This is the left end wall of a cloth bag that hangs in a barrow's frame. Take the bag's front wall and floor, both at their outer faces, as datums: the rear wall is 240 mm back. A 25 mm square steel tube runs along the top, outside the end wall, from 239 to 264 mm up, and the wall must hang from it and come off by hand. A cross tube blocks the first 20 mm behind the front datum up there, and a leg bracket starts at 243 mm. Hook-and-loop tape, 20 mm wide, is sewn to the wall's outside from 187 mm up. The wall's share of the contents is 50 N over bumps. Rain and mud; 8,000 a year.

Wall and flap are one panel of 1 mm polyester cloth, so no seam crosses the line that carries the load. The flap goes up inside the tube, over it, down its outer face and back under it to the tape. Pulled down, the wall draws the flap tight round the tube.

The flap is 215 mm wide. It starts 22 mm behind the front datum, just clear of the cross tube, and ends at 237 mm, 6 mm short of the leg bracket. Its hem is level with the tape's lower edge.

Along the front, bottom and rear edges, 10 mm seam allowances fold inward and lie on the neighbouring walls and floor for sewing. They stop 4 mm short at the ends, so that they do not bunch in the corners. The panel is cut flat on a cutting table.

The model, in FreeCAD:

```python
"""Left bag end: x forward, y out of the bag, z up.

The front datum lies at x = -380, the floor datum at z = 118, and the wall's outer face on y = 0.
"""

import math

import FreeCAD as App
import Part
from FreeCAD import Vector

LARGE = 25
TUBE = 22
CORNER = 2
BED_TOP = 382
CROSS_TOP = BED_TOP - LARGE
MIDDLE_X = -389
CLOTH, HOLLOW_FOLD = 1, 3
BAG_FLOOR, BAG_REAR_X = 118, -620
TAPE_THICK = 2
BINDING, SEAM, SEAM_RELIEF = 10, 10, 4
BAG_RIM = CROSS_TOP - 6  # the walls end here, and the flaps go on
FLAP_HEM, FLAP_LAP = 285, 30  # lower edge of a flap, and how far it lies on the wall
END_FLAP_WIDTH, END_FLAP_HEM = 215, 305
UNDER_CROSS = CROSS_TOP - TUBE - CORNER
FRONT_IN, FRONT_OUT = MIDDLE_X - TUBE / 2, MIDDLE_X + TUBE / 2
BAG_FRONT_X = FRONT_OUT - TAPE_THICK
BAG_SHOULDER = FLAP_HEM + FLAP_LAP
END_WRAP = [(0, BED_TOP), (LARGE, BED_TOP), (LARGE, CROSS_TOP - CORNER), (TAPE_THICK, END_FLAP_HEM + FLAP_LAP), (TAPE_THICK, END_FLAP_HEM)]
END_PATH = [(0, BAG_RIM - BINDING)] + END_WRAP
END_FLAP_X = FRONT_IN - 2 * CLOTH - END_FLAP_WIDTH / 2
SEAM_INSET = CLOTH + CORNER
SEAM_CORNERS = [(BAG_REAR_X + SEAM_INSET, BAG_SHOULDER), (BAG_REAR_X + SEAM_INSET, BAG_FLOOR + SEAM_INSET),
                (BAG_FRONT_X - SEAM_INSET, BAG_FLOOR + SEAM_INSET), (BAG_FRONT_X - SEAM_INSET, BAG_SHOULDER)]
END_OUTLINE = SEAM_CORNERS + [(FRONT_IN - 2 * CLOTH, UNDER_CROSS), (FRONT_IN - 2 * CLOTH, BAG_RIM), (BAG_REAR_X + SEAM_INSET, BAG_RIM)]
SEAM_PATH = [(-SEAM_INSET, 0), (CORNER, 0), (CORNER, -SEAM)]


def cloth_section(corners, normal, side=1):
    """Cloth on the left of the fold line (side 1) or on its right (side -1).

    Cloth turns right round a tube's corner, and left in a softer fold.
    """
    runs = [(b - a).normalize() for a, b in zip(corners, corners[1:])]
    across = [normal.cross(run) * (side * CLOTH) for run in runs]

    near, far = corners[0], corners[0] + across[0]
    near_side, far_side = [], [Part.LineSegment(far, near)]
    for i, corner in enumerate(corners[1:-1]):
        before, after = runs[i], runs[i + 1]
        radius = HOLLOW_FOLD if before.cross(after).dot(normal) > 0 else CORNER
        reach = radius * math.tan(before.getAngle(after) / 2)
        inward = (after - before).normalize()
        start, end = corner - before * reach, corner + after * reach
        middle = corner + inward * (math.hypot(radius, reach) - radius)
        near_side += [Part.LineSegment(near, start), Part.Arc(start, middle, end)]

        far_start, far_end = start + across[i], end + across[i + 1]
        far_middle = middle + (across[i] + across[i + 1]).normalize() * CLOTH
        far_side = [Part.Arc(far_end, far_middle, far_start), Part.LineSegment(far_start, far)] + far_side
        near, far = end, far_end

    tip, far_tip = corners[-1], corners[-1] + across[-1]
    hem = [Part.LineSegment(near, tip), Part.LineSegment(tip, far_tip), Part.LineSegment(far_tip, far)]
    return Part.Face(Part.Wire([line.toShape() for line in near_side + hem + far_side]))


outline = [Vector(x, 0, z) for x, z in END_OUTLINE]
end = Part.Face(Part.makePolygon(outline + outline[:1])).extrude(Vector(0, -CLOTH, 0))

flap_path = [Vector(END_FLAP_X - END_FLAP_WIDTH / 2, y, z) for y, z in END_PATH]
flap = cloth_section(flap_path, Vector(1, 0, 0)).extrude(Vector(END_FLAP_WIDTH, 0, 0))

seams = []
corners = [Vector(x, 0, z) for x, z in SEAM_CORNERS]
for a, b in zip(corners, corners[1:]):
    along = (b - a).normalize()
    outward = Vector(0, 1, 0).cross(along)
    start = a + along * SEAM_RELIEF
    seam_path = [start + outward * u + Vector(0, v, 0) for u, v in SEAM_PATH]
    seam = cloth_section(seam_path, along, side=-1)
    seams.append(seam.extrude(along * ((b - a).Length - 2 * SEAM_RELIEF)))

result = end.multiFuse([flap] + seams).removeSplitter()
Part.show(result)
```
